A generator's control cabinet needs a common bar for its neutral conductors and one of the same form for its earth conductors, 400 a year together. Each joins up to eight conductors of at most 16 mm², which end in ring lugs for M6 under spring washers of 14 mm. Every conductor must come off without loosening another. The bar carries 50 A continuously, and 400 A for moments in a fault. It stands on two insulators, 30 mm high and 20 across, with M6 inserts 144 mm apart, and is wired from the front only.

Eight conductors that come off singly need eight screws. Washers of 14 mm set their pitch at 16, and the row then fits between the two insulator screws, which lie one more pitch out at each end. With the ends this makes 166 mm.

The current would be content with less copper: 20 x 6 mm less a 6 mm hole is 84 mm², and 50 / 84 = 0.6 A/mm². The threads decide the thickness. As the bar is reached only from the front, the screws go into the bar itself, and 6 mm gives M6 a full diameter of thread. The 30 mm behind the bar leave room for their tips.

The material is ETP copper, which conducts well and needs no plating in a dry cabinet. The bar is cut by laser, tumbled and tapped. The two outer holes are 6.6 mm, free for the insulators' screws.

The model, in FreeCAD:

```python
"""Copper bar."""

import FreeCAD as App
import Part
from FreeCAD import Vector

CLEAR = {6: 6.6}
BAR_L = 166
BAR_T = 6
BAR_FEET, BAR_TERMINALS = [(-72, 0), (72, 0)], [(16 * (k - 3.5), 0) for k in range(8)]


def holes(d, spots):
    return [Part.makeCylinder(d / 2, BAR_T + 2, Vector(x, y, -1)) for x, y in spots]


def make_bar():
    bar = Part.makeBox(BAR_L, 20, BAR_T, Vector(-BAR_L / 2, -10, 0))
    return bar.cut(holes(CLEAR[6], BAR_FEET) + holes(6, BAR_TERMINALS))


result = make_bar()
Part.show(result)
```
